The energy chain that follows a gantry loader's ram hangs from its saddle, and its fixed end needs a holder. With the saddle deck's top as z = 0, x measured from the arm's centreline and y from the ram's, the deck ends at x = 98 and has two M5 threads at x = 76, y = -100 and -130. The chain's back is an upright face at x = 128.5, with two M5 threads at z = 17, y = -105 and -125. The ram's side passes at y = -60, and its wider head, which comes down to z = 32 at the end of the stroke, at y = -66. Chain and leads hang about 12 mm beyond that face and pull down with up to 20 N as the ram starts and stops. Sixty are needed each year.

One level face and one upright face, square to each other, make this a plain angle. It is cut from 2 mm DC01 by laser, folded once and powder coated.

The foot is 62.5 long and reaches 30.5 past the deck's edge, which brings the upright flange to the chain's back. A width of 50 takes both pairs of holes and leaves 30 mm to the passing ram and 24 mm to its head. The flange is 42 high, so the chain's end bracket bears on it above and below its screws.

The worst bending is at the deck's edge: 20 N on 43 mm is 0.86 N m, or 26 MPa in a 50 x 2 section. That is low enough for a load which comes and goes with every stroke, so no gusset is needed.

The part in build123d (millimetres):

```python
"""Chain bracket."""

from collections import namedtuple
from functools import cache
from itertools import product as pairs
from build123d import *

UP = (0, 0, 1)
DOWN = (0, 0, -1)
RIGHT = (1, 0, 0)
LEFT = (-1, 0, 0)
REAR = (0, 1, 0)


def row(count, pitch, middle=0):
    return [middle + (k - (count - 1) / 2) * pitch for k in range(count)]


def grid(us, vs):
    return list(pairs(us, vs))


def square(across, along=None):
    return grid(row(2, across), row(2, along or across))


CLEAR = {3: 3.4, 4: 4.5, 5: 5.5, 6: 6.6, 8: 9, 10: 11, 16: 17.5}
SHEET, BEND_R = 2, 2
BEAM_Z = 1750
Guide = namedtuple("Guide", "width height screw sink block_w block_h block_l steel_l gap holes thread_l")
BIG = Guide(23, 22, 6, 9, 48, 40, 104.6, 78.6, 5.5, square(50, 35), 8)
SMALL = Guide(20, 17.5, 5, 8.5, 44, 30, 77.5, 50.5, 4.6, square(36, 32), 6)
BEAM_H = 140
BEAM_TOP_Z = BEAM_Z + BEAM_H
X_SEAT_T = 10
X_RAIL_Z = BEAM_TOP_Z + X_SEAT_T
TRAY_Z = 1634
PLATE_Z = X_RAIL_Z + BIG.block_h
ARM_W = 80
Y_SEAT_T = 8
Y_TRAY_Z = 1952
SADDLE_X, SADDLE_T = ARM_W / 2 + Y_SEAT_T + SMALL.block_h, 20
SADDLE_TOP_Z = 2166
DECK_T = 12
DECK_Z = SADDLE_TOP_Z + DECK_T
Z_CHAIN_Y, Z_ANCHOR_Z, BRACKET_X, BRACKET_W, BRACKET_H = -115, 2195, 66, 50, 42
BRACKET_SCREWS = grid([76], row(2, 30, Z_CHAIN_Y))
RAM_FACE_X = SADDLE_X + SADDLE_T + SMALL.block_h
Chain = namedtuple("Chain", "width height wall radius run back rise holes")
X_CHAIN_W, X_CHAIN_H, X_CHAIN_WALL, X_CHAIN_R = 80, 64, 7, 115  # wall
X_CHAIN = (X_CHAIN_W, X_CHAIN_H, X_CHAIN_WALL, X_CHAIN_R)
X_CHAIN_Z, Y_CHAIN_Z, Z_CHAIN_X = TRAY_Z + SHEET + X_CHAIN_H / 2, Y_TRAY_Z + SHEET + 14, RAM_FACE_X + 13
X_RISE = PLATE_Z - X_CHAIN_H / 2 - X_CHAIN_Z
CHAINS = {"X1": Chain(*X_CHAIN, 2110, 1145, X_RISE, 40), "X2": Chain(*X_CHAIN, 2447, 772, X_RISE, 40),
          "Y": Chain(66, 28, 4, 80, 590, 405, DECK_Z + SHEET + 14 - Y_CHAIN_Z, 30), "Z": Chain(46, 25, 4, 75, 350, 755, 150, 20)}


def at(x=0, y=0, z=0, up=UP, along=None):
    """A place whose z axis points `up` and whose x axis points `along`."""
    return Location(Plane((x, y, z), x_dir=along or (REAR if up in (LEFT, RIGHT) else RIGHT), z_dir=up))


def on(base, points, z=0, over=False):
    """Places at the points of a plane; `over` turns them to face the other way."""
    return [base * at(u, v, z, DOWN if over else UP) for u, v in points]


def bored(spots, d, depth):
    with Locations(*spots):
        Cylinder(d / 2, depth, align=(Align.CENTER, Align.CENTER, Align.MAX), mode=Mode.SUBTRACT)


def clearance(spots, m, depth):
    bored(spots, CLEAR[m], depth)


def outline(points, radius=0, sharp=()):
    """A polygon with its corners rounded, but for those numbered in `sharp`; a point may bring its own radius."""
    with BuildSketch() as sketch:
        Polygon(*[p[:2] for p in points], align=None)
        for k, p in enumerate(points):
            if (r := p[2] if len(p) > 2 else radius) and k not in sharp:
                fillet(sketch.vertices().sort_by_distance(Vector(p[:2]))[0], r)
    return sketch.sketch


def prism(plane, sketch, span, mode=Mode.ADD):
    """Extrudes a sketch on one of the three main planes between two coordinates."""
    way = Vector([abs(v) for v in plane.z_dir])
    extrude(Pos(way * min(span)) * (plane * sketch), abs(span[1] - span[0]), dir=way, mode=mode)


def folded(plane, path, span, t=SHEET, r=BEND_R):
    """Bent sheet whose outside follows the path counter-clockwise; a corner may bring its own inside radius."""
    points = [Vector(p[:2]) for p in path]
    normals = [Vector(0, 0, 1).cross(b - a).normalized() for a, b in zip(points, points[1:])]
    inner = [p + (m + n) * (t / (1 + m.dot(n))) for p, m, n in zip(points, normals[:1] + normals, normals + normals[-1:])]
    radii = [0] + [p[2] if len(p) > 2 else r for p in path[1:-1]] + [0]
    ring = [(p.X, p.Y, q and q + t) for p, q in zip(points, radii)] + [(p.X, p.Y, q) for p, q in zip(inner, radii)][::-1]
    prism(plane, outline(ring), span)


@cache
def make_chain_bracket():
    x1 = Z_CHAIN_X - CHAINS["Z"].height / 2
    with BuildPart() as bracket:
        folded(Plane.XZ, [(BRACKET_X, 0), (x1, 0), (x1, BRACKET_H)], row(2, BRACKET_W, Z_CHAIN_Y))
        link = [at(x1, y, Z_ANCHOR_Z - DECK_Z, RIGHT) for y in row(2, CHAINS["Z"].holes, Z_CHAIN_Y)]
        clearance(on(at(), BRACKET_SCREWS, SHEET) + link, 5, SHEET)
    return bracket.part


result = make_chain_bracket()
```
